A white skin is wanted round the tool end of a therapy robot. It hides the force sensor and carries a keypad and the holder of a fume hose.

Zero is the rear face of the tool flange's collar; distances run toward the tool. The collar is 63 mm across, with three M3 threads on a 56 mm circle, one of them in line with the keypad, and a hub of 49.6 mm stands behind it. The wrist, which turns against this part, ends 5 mm behind zero. The sensor (75 mm) and the coupler (76 mm) fill the middle as far as 110 mm. They move slightly under load and must not be touched. Latch and clamp screw stick out of the coupler from 93 mm on.

The keypad is a flat arch 56 mm wide, from 4 to 92 mm. Its keys and socket reach 9 mm inward, and three M2 screws hold it: one on its middle line at 10 mm, and two at 84 mm, 22 mm to each side. The hose holder has two M3 screws at 77 mm, 24° to each side of a line 135° round from the keypad, clockwise as seen from the wrist. Staff grip and wipe it all day. 200 a year.

A gripped, wiped shell with a keypad seat is best moulded; PC-ABS V0 is tough and flame-retardant.

It hangs on the flange, behind the sensor, so a hand or the hose pulling on it isn't read as force on the patient. The end plate is 4 mm thick, with a 48 mm hole over the hub and three countersunk screws. It leaves 1 mm to the turning wrist. A 50 mm hole would pass the hub of 49.6 mm, but the 6.7 mm countersinks would run 0.4 mm into it, and a full-sized screw head would touch the hub. The 48 mm hole leaves a rim of 0.6 mm beside each countersink. The flange's designer is asked to turn the hub down to 47.6 mm, as the sleeve doesn't go over one of 49.6 mm. The mould must not be cut before that is agreed.

The wall is about 3 mm. The skin widens from 88 to 98 mm over its length of 97 mm, which lets it off the core easily and leaves 8 mm of air round the coupler at the open end. It stops at 93 mm, where latch and clamp screw begin.

A flat boss 58 mm wide carries the keypad. A slide forms it, with a 44 × 44 mm window for the keys and three holes for inserts. The hose holder's two insert holes and two 3 mm side holes are drilled afterwards, which saves more slides.

CAD program (CadQuery, mm):

```python
"""Tool sleeve. z runs toward the tool, and the brief's zero lies at z = 57. The keypad faces -x."""

import math
import cadquery as cq

DRAFT = 1
SLEEVE_D, SLEEVE_TOP_D, SLEEVE_Z, SLEEVE_END, SLEEVE_WALL, KEYPAD_X, KEYPAD_W, KEYPAD_TOP = 98, 88, 53, 150, 3, 52, 58, 60
KEYPAD_WINDOW = (44, 86, 130)
SLEEVE_VENT_D, SLEEVE_VENT_Z, SLEEVE_VENT_ANGLE = 3, 141, 43  # a small hole on each side of the keypad
BARB_ANGLE = -45


def half_section(points):
    """A turned piece, from its half section of (radius, z) on the XZ plane."""
    return cq.Workplane("XZ").polyline(points).close().revolve(360, (0, 0, 0), (0, 1, 0))


SLEEVE_HUB, SLEEVE_TOP_T, SLEEVE_PCD = 48, 4, 56  # the hole clears the countersinks, and takes a hub of 47.6


def keypad_outline(inset, x):
    """The arch of the keypad, on the plane at -x."""
    half, low = KEYPAD_W / 2 - inset, KEYPAD_TOP + inset
    r = half - 3
    mid = r * (1 - math.sqrt(0.5))
    return (
        cq.Workplane("YZ", origin=(-x, 0, 0))
        .moveTo(-half, SLEEVE_END)
        .lineTo(-half, low + r)
        .threePointArc((-half + mid, low + mid), (-half + r, low))
        .lineTo(half - r, low)
        .threePointArc((half - mid, low + mid), (half, low + r))
        .lineTo(half, SLEEVE_END)
        .close()
        .val()
    )


def sleeve_room(wall):
    """The hollow of the sleeve and of its keypad boss, so far inside their skin."""
    half, lean = KEYPAD_W / 2 - wall, (SLEEVE_END - KEYPAD_TOP) * math.tan(math.radians(0.6))
    low = KEYPAD_TOP + wall
    outline = (
        cq.Sketch()
        .polygon([(lean - half, low), (half - lean, low), (half, SLEEVE_END), (-half, SLEEVE_END), (lean - half, low)])
        .vertices("<Y")
        .fillet(21)
    )
    front = wall - KEYPAD_X
    side = (
        cq.Workplane("XZ")
        .polyline([(front, SLEEVE_END), (front + lean, KEYPAD_TOP), (-20, KEYPAD_TOP), (-20, SLEEVE_END)])
        .close()
        .extrude(KEYPAD_W / 2, both=True)
    )
    boss = cq.Workplane("YZ", origin=(-KEYPAD_X, 0, 0)).placeSketch(outline).extrude(30).intersect(side)

    floor = SLEEVE_Z + wall + 1
    r_floor, r_end = SLEEVE_TOP_D / 2 - wall, SLEEVE_D / 2 - wall
    slope = math.atan2(r_end - r_floor, SLEEVE_END - floor)
    hollow = half_section([
        (0, floor),
        (r_floor - 3, floor),
        (r_floor + 3 * math.sin(slope), floor + 3 * math.cos(slope)),
        (r_end, SLEEVE_END),
        (0, SLEEVE_END),
    ])
    return hollow.union(boss)


SADDLE_SCREW_ANGLE = 24
SADDLE_SCREW_Z = 134


def sleeve_d(z):
    return SLEEVE_TOP_D + (SLEEVE_D - SLEEVE_TOP_D) * (z - SLEEVE_Z) / (SLEEVE_END - SLEEVE_Z)


def radial_drilling(d, r, z, angle):
    """A drilling through the sleeve's wall, from radius r inward."""
    depth = SLEEVE_WALL + 2
    return (
        cq.Workplane("YZ", origin=(r - depth, 0, z))
        .circle(d / 2)
        .extrude(depth)
        .rotate((0, 0, 0), (0, 0, 1), angle)
    )


sleeve = (
    half_section([
        (SLEEVE_HUB / 2, SLEEVE_Z),
        (SLEEVE_TOP_D / 2, SLEEVE_Z),
        (SLEEVE_D / 2, SLEEVE_END),
        (SLEEVE_HUB / 2, SLEEVE_END),
    ])
    .faces("<Z")
    .edges(cq.selectors.RadiusNthSelector(-1))
    .fillet(7)
)

# The keypad boss widens toward the sleeve
keypad = cq.Solid.makeLoft(
    [keypad_outline(0, KEYPAD_X), keypad_outline(-22 * math.tan(math.radians(DRAFT)), KEYPAD_X - 22)], True
)
sleeve = sleeve.union(cq.Workplane(obj=keypad)).cut(sleeve_room(SLEEVE_WALL))

width, low, high = KEYPAD_WINDOW
window = cq.Workplane("XY", origin=(-KEYPAD_X, 0, low)).box(
    KEYPAD_X - 45, width, high - low, centered=(False, True, False)
)
sleeve = sleeve.cut(window)

# Countersunk M3 screws, from the closed end
countersinks = (
    cq.Workplane(cq.Plane(origin=(0, 0, SLEEVE_Z), xDir=(1, 0, 0), normal=(0, 0, -1)))
    .add(sleeve.val())
)
sleeve = (
    sleeve.copyWorkplane(countersinks)
    .polarArray(SLEEVE_PCD / 2, 60, 360, 3)
    .cskHole(3.4, 6.72, 90, depth=SLEEVE_TOP_T)
)

keypad_screws = (
    cq.Workplane("YZ", origin=(-KEYPAD_X, 0, 0))
    .pushPoints([
        (0, KEYPAD_TOP + 7),
        (KEYPAD_W / 2 - 7, SLEEVE_END - 9),
        (7 - KEYPAD_W / 2, SLEEVE_END - 9),
    ])
    .circle(3 / 2)
    .extrude(5)
)
sleeve = sleeve.cut(keypad_screws)  # for M2 inserts

# The two small holes, and two for M3 inserts
for s in (-1, 1):
    sleeve = sleeve.cut(
        radial_drilling(SLEEVE_VENT_D, SLEEVE_D / 2, SLEEVE_VENT_Z, 180 + s * SLEEVE_VENT_ANGLE)
    ).cut(
        radial_drilling(4, sleeve_d(SADDLE_SCREW_Z) / 2 + 0.2, SADDLE_SCREW_Z, BARB_ANGLE + s * SADDLE_SCREW_ANGLE)
    )

result = sleeve
```
